A crosswise camera tube in an underwater vehicle is carried at its starboard end by this piece, which must come away forwards so that the tube can be drawn out sideways. Measure x forward and z up from the tube's axis, and y outboard from the end cap's flat outer face. The cap has an M4 thread on the axis. The deck is 4 mm thick with its top at z = 0.4 and its front edge at x = −52. A slot 4.2 mm wide, centred on y = 2, runs aft from that edge to x = −67, and a 3.4 mm hole for a screw from below lies at x = −59, y = 9.5. The piece takes half of a 1.2 kg tube at three times gravity, 18 N in any direction, in fresh or sea water. Two are made a year.

The joint must locate the tube and still let go in one direction. A half lap does both: the deck's slot takes the 4 mm plate, and a slot in the plate, open aft, takes the deck. Slid forward, it is free.

One screw has to lock it. A lug of 14 × 8 × 11 mm stands on the deck over the hole and holds a brass M3 insert, since this screw comes out at every service. The lug is why I print the part in PETG and don't cut it from sheet. It prints flat, with the cap's face on the bed and the lug upward.

The plate widens from 24 mm at the heel to 58 mm at the cap. Sideways load is the worst: at the deck's edge the plate is about 44 mm high, so 18 × 52 / (44 × 4² / 6) = 8 MPa, well under PETG's 45 MPa or so. A single 4.5 mm hole on the axis takes the cap's screw.

The model, in build123d:

```python
"""Plain cradle. To starboard: unscrewed, it slides forward out of its half lap and frees the way for the tube.

Drawn as it prints: x is forward from the tube's axis, y is the brief's z (up), and z is the brief's y (outboard from the cap's face).
"""

from build123d import *

SEAM_GAP = 0.8
RIM_Z = SEAM_GAP / 2
CLEAR = {2: 2.4, 2.5: 2.9, 3: 3.4, 4: 4.5}  # clearance holes, ISO 273
SLOT_PLAY, LEAD_IN = 0.2, 0.5
TUBE_L = 180
CAP_FLANGE_T = 2.5
CAP_Y = TUBE_L / 2 + CAP_FLANGE_T
BLANK_SCREWS = [(0, 0)]  # on the axis, so that the blank cap may go in at any angle
DECK_T = 4
DECK_TOP = RIM_Z
CRADLE_BACK = -82
CRADLE_LAP = -67
CRADLE_HEEL = 24
CRADLE_KNEE = -30
CRADLE_TIP = 7
CRADLE_H = 58
CRADLE_LUG, CRADLE_LOCK = (14, 8, 11), (-59, -102)  # on the starboard cradle: length, height, width; where one screw holds it to the deck, x from the tube's axis and y to port from the tube's middle
UP = (0, 0, 1)


def cradle_side(screws):
    """Laps into the deck and lies on a cap of the camera tube."""
    with BuildSketch() as side:
        half = [(CRADLE_BACK, CRADLE_HEEL / 2), (CRADLE_KNEE, CRADLE_H / 2), (CRADLE_TIP, CRADLE_H / 2)]
        Polygon(*half[::-1], *[(x, -z) for x, z in half], align=None)
        fillet(side.vertices(), 3)
        with Locations((CRADLE_LAP, DECK_TOP - DECK_T / 2)):
            Rectangle(-CRADLE_LAP, DECK_T + SLOT_PLAY, align=(Align.MAX, Align.CENTER), mode=Mode.SUBTRACT)
        with Locations(*screws):
            Circle(CLEAR[4] / 2, mode=Mode.SUBTRACT)
    return side.sketch


with BuildPart() as cradle:
    extrude(cradle_side(BLANK_SCREWS), amount=DECK_T, dir=UP)
    with Locations((CRADLE_LOCK[0], DECK_TOP, DECK_T)):
        Box(*CRADLE_LUG, align=(Align.CENTER, Align.MIN, Align.MIN))
    with Locations(Location((CRADLE_LOCK[0], DECK_TOP, -CRADLE_LOCK[1] - CAP_Y), (90, 0, 0))):
        CounterSinkHole(2, 2 + LEAD_IN, CRADLE_LUG[1], 90)  # for an M3 insert

result = cradle.part
```
